Under the frame of a vacuum glass lifter hangs an enclosure for its controls. The frame turns with it, but its back never faces the sky. Datum: the frame tube's glass-side face and the middle of the frame.
- Two lugs, 110 mm left and right, reach down 4 mm below the tube. Each has M6 screws 12 mm toward the glass and 61 mm toward the operator.
- Suction pads come within 37 mm of the datum on the glass side. Hoses pass 154 mm to each side. The hand rail ends 184 mm below the tube.
- Inside: a 236 × 80 mm circuit board on eight M3 posts, 27 mm high with posts and plugs; panel units reaching 53 mm in from the lid's front; at least 45 mm between them for hose bends.
- From above: three M16 cable glands and two M12. In the right wall: a 22 mm buzzer and a 40 mm battery holder.
- A flat, removable lid with a foam seal; rain; 200 a year.

At 200 a year a folded box needs no tooling. I cut it from 1.5 mm DC01, fold it, weld its corners and powder coat it.

It is 284 mm wide, 12 mm clear of the hoses on each side, and 142 mm high, which keeps it above the rail's ends. The back lies 28 mm behind the datum, 9 mm off the pads. The depth is 126 mm: 27 for the board, 53 for the panel units, and the rest for hose bends.

Only the two long walls carry lips, 18 mm wide. They give the seal its seat and hold six threaded standoffs for the lid. The short walls stay plain, so no lips meet at the corners.

The upper wall has holes for four clinched M6 nuts at the lugs and for the five glands, which sit in one row near the back. The back has eight holes for the board's posts and a 4 mm drain in each corner, so water finds a way out whichever edge is down.

Folding alone doesn't shut the corners: it leaves a 0.3 mm slit up each one, where rain would creep in. The 3 mm notches at their feet cut into the walls too, so those on the upper edge face the sky and would let in more. Before coating, I therefore weld the four slits and their notches shut from outside, and grind the weld flush at the rim, where the lid's seal lies. Up to 5.5 mm of water can then stand below the drain holes, clear of the board, until the frame is laid flat with the back down. The model shows the box as folded, without the welds.

The model, in build123d:

```python
"""Control box.

The origin is the middle of the back's outer face, 28 mm from the brief's datum toward the glass and 296 mm below the middle of the frame.
x runs to the right, y up and z toward the operator. LUG_SCREWS_Z and BOX_BACK count from a plane 80 mm on the glass side of the datum.
"""

import math
from collections import namedtuple
from build123d import *

FRAME_H = 442
LUG_T = 4
LUG_SCREWS_Z = (68, 141)
END_LUG_X = 110
Case = namedtuple("Case", "w h depth x y")
SHEET, FOLD, LIP, CORNER_GAP, BOX_BACK = 1.5, 1.5, 18, 0.2, 52  # the corners and the notches at their feet are welded shut before coating; the welds are not drawn
LID_SCREW_EDGE = 10
LID_SCREW_END = 27
BATTERY_CASE = Case(284, 142, 116, 0, FRAME_H / 2 + LUG_T + 71)
CONTROL_CASE = BATTERY_CASE._replace(depth=126, y=-BATTERY_CASE.y)
ENTRY_Z = LUG_SCREWS_Z[0] - BOX_BACK
DRAIN_HOLE, DRAIN_EDGE = 4, 9  # in each corner of the back, which never faces the sky
CLINCH_HOLE = {4: 5.4, 6: 8.7}
STANDOFF_HOLE = {3: 4.2, 4: 7.1}
GLAND_HOLE = {12: 12.3, 16: 16.3}
BUTTON_HOLE = 22.3
BUZZER_AT, HOLDER_AT = (36, 72), (-22, 66)
HOLDER_THREAD = (40, 1.5)
POWER_X, SENSE_X = 70, 35
BOARD_Y = -12
BOARD_HOLES = [(x, y) for x in (-112, -38, 38, 112) for y in (-34, 34)]
POWER_SOCKETS = {"J1": (0, 2), "J2": (POWER_X, 4), "J3": (-POWER_X, 4)}  # x and poles
BASE = (Align.CENTER, Align.CENTER, Align.MIN)
RIGHT, LEFT, UP, DOWN, OUT, BACK = (Vector(v) for v in ((1, 0, 0), (-1, 0, 0), (0, 1, 0), (0, -1, 0), (0, 0, 1), (0, 0, -1)))
SIDES = (1, -1)


def on(point, z_dir=OUT, x_dir=None):
    """The place at a point whose z points along z_dir."""
    return Location(Plane(point, x_dir=x_dir or (RIGHT if abs(Vector(z_dir).X) < 0.5 else OUT), z_dir=z_dir))


def outline(*corners):
    """A plate's outline through (x, y, corner radius) points."""
    with BuildSketch() as plate:
        Polygon(*[c[:2] for c in corners], align=None)
        for x, y, radius in corners:
            if radius:
                fillet(plate.vertices().sort_by_distance((x, y, 0))[0], radius)
    return plate.sketch


def lid_screws(case):
    """Where the lid screws stand on the two long lips: six on a box that is wider than high, like this one, otherwise four."""
    if case.w > case.h:
        return [(a * (case.w / 2 - LID_SCREW_END), b * (case.h / 2 - LID_SCREW_EDGE)) for a in (-1, 0, 1) for b in SIDES]
    return [(a * (case.w / 2 - LID_SCREW_EDGE), b * (case.h / 2 - LID_SCREW_END)) for a in SIDES for b in SIDES]


def outward(case, x, y, z):
    """The outward normal of the box's face at a point."""
    if z in (0, case.depth):
        return OUT if z else BACK
    return RIGHT * math.copysign(1, x) if abs(x) == case.w / 2 else UP * math.copysign(1, y)


def lug_holes(*places):
    return [(x, y, z - BOX_BACK, CLINCH_HOLE[6]) for x, y in places for z in LUG_SCREWS_Z]


def drain_holes(case):
    return [(a * (case.w / 2 - DRAIN_EDGE), b * (case.h / 2 - DRAIN_EDGE), 0, DRAIN_HOLE) for a in SIDES for b in SIDES]


def control_box_holes():
    case = CONTROL_CASE
    return [*lug_holes(*[(s * END_LUG_X, case.h / 2) for s in SIDES]), *drain_holes(case), *[(x, case.h / 2, ENTRY_Z, GLAND_HOLE[16]) for x, _ in POWER_SOCKETS.values()],
            *[(s * SENSE_X, case.h / 2, ENTRY_Z, GLAND_HOLE[12]) for s in SIDES], (case.w / 2, *BUZZER_AT, BUTTON_HOLE), (case.w / 2, *HOLDER_AT, HOLDER_THREAD[0] + 0.3),
            *[(x, y + BOARD_Y, 0, STANDOFF_HOLE[3]) for x, y in BOARD_HOLES]]


def box_walls(case):
    """Turn, distance from the middle, half width and lip of each wall; the two long walls carry the lips."""
    walls = [(turn, case.w / 2, case.h / 2) for turn in (0, 180)] + [(turn, case.h / 2, case.w / 2) for turn in (90, 270)]
    return sorted([(turn, reach, half, LIP if half > reach else 0) for turn, reach, half in walls], key=lambda wall: wall[2])


def box_wall(reach, half, lip, depth):
    """One wall of a box, facing +x, with the bend at its foot."""
    bend, inner = FOLD + SHEET, reach - SHEET
    top = [(reach, depth, bend), (reach - lip, depth, 0), (reach - lip, depth - SHEET, 0), (inner, depth - SHEET, FOLD)] if lip else [(reach, depth, 0), (inner, depth, 0)]
    with BuildPart() as wall:
        extrude(Plane.XZ * outline((reach - bend - 1, 0, 0), (reach, 0, bend), (reach, 2 * bend, 0), (inner, 2 * bend, 0), (inner, SHEET, FOLD), (reach - bend - 1, SHEET, 0)), half - bend - CORNER_GAP, both=True)
        extrude(Plane.XZ * outline((reach, bend, 0), *top, (inner, bend, 0)), half - SHEET - CORNER_GAP, both=True)
    return wall.part


case = CONTROL_CASE
holes = control_box_holes()

with BuildPart() as box:
    Box(case.w - 2 * (FOLD + SHEET + CORNER_GAP), case.h - 2 * (FOLD + SHEET + CORNER_GAP), SHEET, align=BASE)
    for turn, *wall in box_walls(case):
        add(box_wall(*wall, case.depth), rotation=(0, 0, turn))
    for x, y, z, d in holes + [(x, y, case.depth, STANDOFF_HOLE[4]) for x, y in lid_screws(case)]:
        with Locations(on((x, y, z), outward(case, x, y, z))):
            Hole(d / 2, SHEET)

result = box.part
```
